Each large joint of a robot arm is closed at the rear by a cover that people may touch and bump. The joint's axis is z; the side port's axis crosses it at z = 0 and points to +x.

- The housing is a cylinder, 151 mm outside and 142 inside. A plane tilted 20° cuts it off, high toward +x, and crosses the axis at z = 48.
- A foam gasket 2 mm thick lies on that rim and must be held at 1.35 mm.
- Six posts, 5 mm across flats with M3 threads, end at z = 75.7, on a 60 mm radius at 30° and every 60°. The screw heads are 5.6 mm across and may not stand out.
- The side port is 147 mm across on one of the arm's two large joints and 128 on the other, with a blend into the housing; below the gasket's upper face, keep 79 mm from its axis.
- Wires inside arch up to z = 70 near the axis.
- A place for a label, away from the port.
- Splash-proof; 6,000 a year.

At 6,000 a year a moulded shell pays for its tool. PP is tough enough for knocks, and most of the wall is 2 mm thick.

The lid rests on the six posts, not on the foam. Their height fixes the gasket at 1.35 mm, as long as the screws don't crush the PP. A post bears on only 12.6 mm² of it, so drive the screws to 0.15 N m and no harder: that is about 250 N and 20 MPa, and PP yields at about 30. Each screw sits in a notch 7.5 mm wide at the floor and slightly wider at the top, which gives draft and sinks the head.

The dome rises from the slanted rim to a level crown at z = 87, clear of the wires. It narrows all the way up, so it leaves the mould freely.

Around the rim a bead runs down as a 3.5 mm skirt. It covers the gasket and about 2 mm of the housing with 0.25 mm of play. The screws have only 0.2 mm in their 3.4 mm holes, so they centre the lid; under a hard side blow the slender posts bend by about 0.1 mm, and then the skirt takes it. Near the port the skirt would hit the blend, so it runs out 79 mm from the port's axis.

A field raised by 0.8 mm on the tall side takes the label.

The model, in CadQuery:

```python
"""Large lid."""

import math
import cadquery as cq

BEARING_WIDTH = 7
BEARING_LIP = 1.5
BOSS = 12
PLATE = 4
LID_WALL, LID_BEAD, LID_SCOOP = 2, (1.6, 1.6), 7.5
LID_SKIRT, LID_PLAY = 3.5, 0.25  # the bead runs on down over the gasket and the housing's rim
LID_GASKET_ROOM = 1.35
LID_ROWS = ((0.02, 0.995, 0), (0.3, 0.98, 0.3), (0.55, 0.957, 0.45), (0.78, 0.915, 0.65), (0.93, 0.85, 0.88), (1, 0.75, 1))  # height, width, fall of the inside
LABEL_PROUD, LABEL_CORNER, BEAD_ROUND = 0.8, 3, 0.9

# z runs from the output to the lid, x out of the side port; the two axes cross at the origin.
d = 151
out = 89.3  # output face
rim = 48  # where the slanted lid seat crosses the axis
slant = 20
top = 87
saddle = 79  # the lid's skirt keeps this far from the side port's axis
post_r = 60
post_angles = (30, 90, 150, 210, 270, 330)
pillar = 40  # length of the posts that carry the lid
hub = 14.5
gear_length = 42
stack, winding = 26, 7

seat = hub - out + gear_length
stack_z = seat + 1 + winding
bulkhead = stack_z + stack + winding + 1
bearing_top = bulkhead + 2 + BEARING_WIDTH
back = bearing_top + BEARING_LIP
plate_z = back + BOSS
boss_z = plate_z + PLATE + pillar
lid_seat = rim + LID_GASKET_ROOM / math.cos(math.radians(slant))


def polar(r, angle, z=0):
    return (r * math.cos(math.radians(angle)), r * math.sin(math.radians(angle)), z)


def slanted(z, angle):
    a = math.radians(angle)
    return cq.Plane(origin=(0, 0, z), xDir=(math.cos(a), 0, math.sin(a)), normal=(-math.sin(a), 0, math.cos(a)))


def oval(r, z, angle):
    """Where a plane at that slant cuts a cylinder of radius r."""
    return cq.Workplane(slanted(z, angle)).ellipse(r / math.cos(math.radians(angle)), r).val()


def loft(ovals):
    return cq.Workplane(obj=cq.Solid.makeLoft(ovals))


def lid_dome(wall=0, proud=0):
    """A loft from the slanted rim to the level crown; with wall, the room inside it."""
    rows = [(-0.1, LID_ROWS[0][1] + 0.005, 0), *LID_ROWS[1:]] if wall else LID_ROWS
    lean = lambda h: math.degrees(math.atan(math.tan(math.radians(slant)) * (1 - h)))
    return loft([oval(k * d / 2 + proud - wall * (1 - 0.5 * fall**2), lid_seat + (top - lid_seat) * h - wall * fall, lean(h)) for h, k, fall in rows])


def scoop(angle, width, z):
    """A drafted notch round a lid screw, open to the outside."""
    return (
        cq.Workplane("XY", origin=polar(post_r + 10, angle, z))
        .slot2D(20 + width, width, angle)
        .workplane(offset=top + 1 - z)
        .slot2D(20 + width + 1, width + 1, angle)
        .loft()
    )


def lid_outside():
    proud, high = LID_BEAD
    low = lid_seat - d / 2 * math.tan(math.radians(slant))
    half, height = 0.34 * d / 2, 0.5 * (top - low)
    half_top = half - height / math.tan(math.radians(86))
    label = (
        cq.Workplane("YZ")
        .polyline([(-half, low), (half, low), (half_top, low + height), (-half_top, low + height)])
        .close()
        .extrude(-d)
        .edges("|X")
        .edges(">Z")
        .fillet(LABEL_CORNER)
        .intersect(lid_dome(proud=LABEL_PROUD))
    )
    lid = (
        loft([oval(d / 2 + proud, lid_seat - LID_SKIRT, slant), oval(d / 2 + proud - 0.1, lid_seat + high, slant)])
        .faces(">Z")
        .edges()
        .fillet(BEAD_ROUND)
        .union(lid_dome())
        .union(label)
    )
    for angle in post_angles:
        lid = lid.cut(scoop(angle, LID_SCOOP, boss_z + LID_WALL))
    screws = (
        cq.Workplane("XY", origin=(0, 0, boss_z))
        .pushPoints([polar(post_r, a) for a in post_angles])
        .circle(1.7)
        .extrude(LID_WALL)
    )
    return lid.cut(screws)


def lid_inside():
    """The room under the dome, and that in the skirt, which goes over the housing with some play and runs out at the side port."""
    edge = lid_seat - LID_SKIRT - 1
    chord = math.sqrt(saddle**2 - rim**2)
    port = (
        cq.Workplane("YZ")
        .moveTo(-chord, rim)
        .threePointArc((0, saddle), (chord, rim))
        .close()
        .extrude(d)
    )
    slab = cq.Solid.extrudeLinear(oval(0.75 * d, edge, slant), [], cq.Vector(0, 0, lid_seat - edge))
    skirt = (
        cq.Workplane(obj=slab)
        .intersect(port)
        .union(loft([oval(d / 2 + LID_PLAY + 0.1, edge, slant), oval(d / 2 + LID_PLAY, lid_seat, slant)]))
    )
    room = lid_dome(LID_WALL)
    for angle in post_angles:
        room = room.cut(scoop(angle, LID_SCOOP + 1.6 * LID_WALL, boss_z))
    return room.union(skirt)


result = lid_outside().cut(lid_inside())
```
